Two arms, above and below a server rail's rear bracket, hook behind the rack post. This is the upper one. From the bracket's rear flange x runs back; y runs inward from the post's edge; z is up from the centre line (mm).

- Pivot: upright 4 mm shoulder, 1.11 long, at x −14.5, y −7.3, on the bracket's wall at z 20.51.
- Post: up to 3 thick, front face at x 0 (square holes) or x 5.5 (round holes). It pushes the arm open on entry.
- Swing 12°, ended by a 3 mm peg on the wall at x −25.5, y 3.5.
- Shut, it rests on the web's outer face, y −3.0.
- A finger bar joins the arms: inner face at y 1.72, 2 mm rivet at x 19.7, z 15.7. A leaf spring presses outward there.
- Holds 125 N.
- Top below z 22.2.
- Dry indoor air; 100,000 a year.

Only 1.7 mm lies between the wall and the height limit, so the arm is a flat plate of 0.91 mm DC01, 0.1 mm above the wall. A progressive die blanks it and bends its tabs; it is then zinc plated.

The hooks' faces stand 4 and 9.5 mm behind the flange, the first 1 mm beyond a 3 mm post. The first overlaps the post's edge by 2.0 mm: 125 / (2.0 × 0.91) = 69 MPa. The second reaches 2.2 mm further out, so it still catches when the first rests on the edge of a post that stands off. Such a post, at x 5.5, holds the arm 5.6° open; the second hook then stands 0.4 mm beyond a 3 mm post and overlaps its edge by 1.86 mm: 125 / (1.86 × 0.91) = 74 MPa. Both bear inboard of the pivot, so a pull shuts the arm.

A rounded pad, bent down from the front, rests on the web's outer face; a narrow prong stands behind it. A slot round the peg ends the swing. At the rear a third tab is bent down to take the bar's rivet and the leaf's pressure.

The model, in FreeCAD:

```python
"""Upper arm. The brief's datum, the rear flange and the post's edge, lies at x 550, y 1.7; z is the same."""

from math import cos, radians, sin, tan
import FreeCAD as App
import Part
from FreeCAD import Vector

T = 1.21
THIN, THIN_R = 0.91, 0.5  # sheet, and its inside bend radius
BAR_T = 1.52
PLAY = 0.1
RUN = 0.2
DEPTH = 550
PIN_Y = -5.85
HOLE_SPAN = 465.1
OPENING = 450
POST_Y = PIN_Y + (HOLE_SPAN - OPENING) / 2
PIN_STEP = 5.5
CREST_Z = 19.1
WALL_Z = CREST_Z + RUN + T
BRACKET_Y = -T - PLAY  # outer face of the bracket's web
HOOK_Y = POST_Y + RUN  # all that passes a post stays inside it
REAR_WALL_END = 528.5
EAR_X = (530.5, 544)
ARM_AT, ARM_SWING, ARM_Z, ARM_BACK, ARM_EYE = Vector(535.5, -5.6, 0), 12, WALL_Z + RUN / 2, 10.5, 4.5  # pivot outside the hooks, so that a pull shuts them
POST_ROOM, HOOK_H = 4, 2.2  # between flange and hook, and each hook's height
PAD_X, PAD_Z, PRONG_X, PRONG_Z = (509.6, 519.8), 6.5, (523.7, 525.2), 15.6
ARM_PEG, ARM_PEG_D = Vector(524.5, 5.2, 0), 3
BAR_X = (566.8, 573.1)
LEG_Z = 9.3
LEAF_Y = HOOK_Y + BAR_T + THIN
SMALL = (2, 3.2, 4, 0.7)
SHOULDER = 4
BAR_RIVET = Vector(569.7, LEAF_Y, 15.7)


def rounded(corners):
    """An outline; a corner's third number is its radius."""
    points = [Vector(c[0], c[1], 0) for c in corners]
    edges = []
    first = last = None
    for k, (corner, point) in enumerate(zip(corners, points)):
        before = (points[k - 1] - point).normalize()
        after = (points[(k + 1) % len(points)] - point).normalize()
        radius = corner[2] if len(corner) > 2 else 0
        half = before.getAngle(after) / 2
        cut = radius / tan(half)
        start, end = point + before * cut, point + after * cut
        if last is None:
            first = start
        elif (start - last).Length > 1e-6:
            edges.append(Part.LineSegment(last, start).toShape())
        if radius:
            middle = point + (before + after).normalize() * (radius / sin(half) - radius)
            edges.append(Part.Arc(start, middle, end).toShape())
        last = end
    if (first - last).Length > 1e-6:
        edges.append(Part.LineSegment(last, first).toShape())
    return Part.Face(Part.Wire(edges))


def ear(x, edge, z, radius):
    """A leg bent down from the plate's edge, with rounded lower corners."""
    inside, top = edge - THIN_R, ARM_Z + THIN
    outside = inside - THIN
    profile = rounded([(edge, top), (outside, top, THIN_R + THIN), (outside, z),
                       (inside, z), (inside, ARM_Z, THIN_R), (edge, ARM_Z)])
    profile.Placement = App.Placement(Vector(x[0], 0, 0), App.Rotation(Vector(1, 1, 1), 120))  # x to y, y to z
    leg = profile.extrude(Vector(x[1] - x[0], 0, 0))
    lower = [e for e in leg.Edges if e.BoundBox.ZMax < z + 0.01 and e.BoundBox.XLength < 0.01]
    return leg.makeFillet(radius, lower)


front_edge, rear_edge, hook = BRACKET_Y + THIN_R, LEAF_Y + THIN_R, DEPTH + POST_ROOM
tab_x = (BAR_X[0] + 0.2, BAR_X[1] - 0.7)
eye = ARM_AT.y - ARM_EYE
outline = [(PAD_X[0], front_edge), (REAR_WALL_END, front_edge, 1), (ARM_AT.x - ARM_EYE, eye, 4), (ARM_AT.x + ARM_EYE, eye, 4), (EAR_X[1], HOOK_Y, 2),
           (hook, HOOK_Y, 0.5), (hook, HOOK_Y - HOOK_H, 0.4),  # hook for square holes
           (hook + PIN_STEP, HOOK_Y - HOOK_H, 0.5), (hook + PIN_STEP, HOOK_Y - 2 * HOOK_H, 0.4),  # hook for round holes
           (hook + PIN_STEP + 1.2, HOOK_Y - 2 * HOOK_H, 1), (tab_x[0] - 2.5, HOOK_Y, 1), (tab_x[0] - 1.5, rear_edge, 0.5), (tab_x[1], rear_edge),
           (tab_x[1], ARM_BACK - 2.7, 1.5), (ARM_AT.x, ARM_BACK, 10), (PAD_X[0], ARM_BACK, 3)]

swing, reach = radians(ARM_SWING), ARM_PEG - ARM_AT
swung = ARM_AT + Vector(reach.x * cos(swing) + reach.y * sin(swing), reach.y * cos(swing) - reach.x * sin(swing), 0)
travel = (ARM_PEG - swung).normalize()
back = travel * 0.25

base, up = Vector(0, 0, ARM_Z), Vector(0, 0, THIN)
arm = rounded(outline).extrude(up).translated(base)
for x, edge, z, r in ((PAD_X, front_edge, PAD_Z, 5), (PRONG_X, front_edge, PRONG_Z, 0.5), (tab_x, rear_edge, LEG_Z + 1, 1)):
    arm = arm.fuse(ear(x, edge, z, r))
arm = arm.removeSplitter()

pivot_hole = Part.makeCylinder((SHOULDER + RUN) / 2, THIN, ARM_AT + base)

slot_r = (ARM_PEG_D + 0.5) / 2
a, b = ARM_PEG + back, swung + back
along, side = travel * slot_r, Vector(-travel.y, travel.x, 0) * slot_r
slot = Part.Face(Part.Wire([
    Part.Arc(a - side, a + along, a + side).toShape(),
    Part.LineSegment(a + side, b + side).toShape(),
    Part.Arc(b + side, b - along, b - side).toShape(),
    Part.LineSegment(b - side, a - side).toShape(),
])).extrude(up).translated(base)  # ends the swing

rivet_hole = Part.makeCylinder((SMALL[0] + PLAY) / 2, BAR_T + THIN, BAR_RIVET, Vector(0, -1, 0))

result = arm.cut(pivot_hole).cut(slot).cut(rivet_hole).removeSplitter()
Part.show(result)
```
